Inside a robot's driven wheel, this part is the rotating shell that carries the motor's magnets and the tyre round a fixed axle. Taking its open end as datum, it must hold a bonded magnet ring 84 mm outside and 24 mm long from 13 to 37 mm deep, running 0.5 mm clear of the stator, and a 12 × 28 × 8 bearing from 40 to 48 mm deep; a tyre with a 98 mm bore is bonded outside, an end plate with an 84 mm spigot closes the open end with six M3 screws on a 91 mm circle, and a cap leaves 52 mm of length in all. The wheel carries up to 200 N at 20 mm from the datum and 12 N m at peak on wet floors, and 3,000 are made a year.

A 0.5 mm air gap means that the magnet bore and bearing seat must run true to each other. I turn the part from 6061 aluminium, with rim, magnet bore and bearing seat in one chucking, and anodise it. A casting would need the same cuts.

The rim is 98 mm outside and 84 inside. Its 7 mm wall leaves 2 mm of metal on each side of the M3 threads. A step down to 78 mm stops the magnet ring at its depth. Bond stress is small: 12 N m on 42 mm radius is 286 N over some 6,300 mm², or 0.05 MPa.

A 3 mm web joins the rim to a 36 mm boss, which leaves 4 mm round the bearing. A 3 mm lip with a 22 mm hole keeps the outer ring in, and lets a tool support the inner ring while the axle is pressed home. The boss ends 51 mm from the open end, inside the cap.

The part in CadQuery (millimetres):

```python
"""Drum. It turns about z; its open end, the datum, lies at z = 5, and depth runs toward +z."""

import cadquery as cq

CORE = {3: 2.5, 4: 3.3, 5: 4.2, 6: 5.0}  # tap drills
PITCH = {3: 0.5, 4: 0.7, 5: 0.8, 6: 1.0}
TIGHT = 0.012
DRUM_D, DRUM_BORE, DRUM_Z, DRUM_FLOOR, DRUM_BOSS = 98, 84, (5, 48), 45, (36, 56)
MAGNET_Z = (18, 42)
RIM_PCD = 91
RIM_THREAD = 7
BEARING_6001 = (12, 28, 8)


def turned(*profile):
    """A solid of revolution about z through (diameter, z) points."""
    return (
        cq.Workplane("XZ")
        .polyline([(d / 2, z) for d, z in profile])
        .close()
        .revolve(360, (0, 0, 0), (0, 1, 0))
    )


def drum_profiles():
    """Outside from the boss to the mouth, and inside from the mouth to the floor."""
    (z0, z1), (boss_d, boss_z), seat, floor = DRUM_Z, DRUM_BOSS, BEARING_6001[1] - TIGHT, DRUM_FLOOR + BEARING_6001[2]
    outside = [(boss_d - 2, boss_z), (boss_d, boss_z - 1), (boss_d, z1), (DRUM_D - 2, z1), (DRUM_D, z1 - 1), (DRUM_D, z0)]
    inside = [(DRUM_BORE + 1, z0), (DRUM_BORE, z0 + 0.5), (DRUM_BORE, MAGNET_Z[1]), (DRUM_BORE - 6, MAGNET_Z[1]), (DRUM_BORE - 6, DRUM_FLOOR), (seat + 1, DRUM_FLOOR), (seat, DRUM_FLOOR + 0.5), (seat, floor), (22, floor), (22, boss_z)]
    return outside, inside


def tapped(size, thread):
    """Blind tapped holes that go into the rim from the open end."""
    rim = cq.Workplane("XY", origin=(0, 0, DRUM_Z[0])).polarArray(RIM_PCD / 2, 0, 360, 6)
    threads = rim.circle(size / 2).extrude(thread)
    cores = rim.circle(CORE[size] / 2).extrude(thread + 3 * PITCH[size])
    return threads.union(cores)


outside, inside = drum_profiles()
drum = turned(*outside, *inside).cut(tapped(3, RIM_THREAD))

result = drum
```
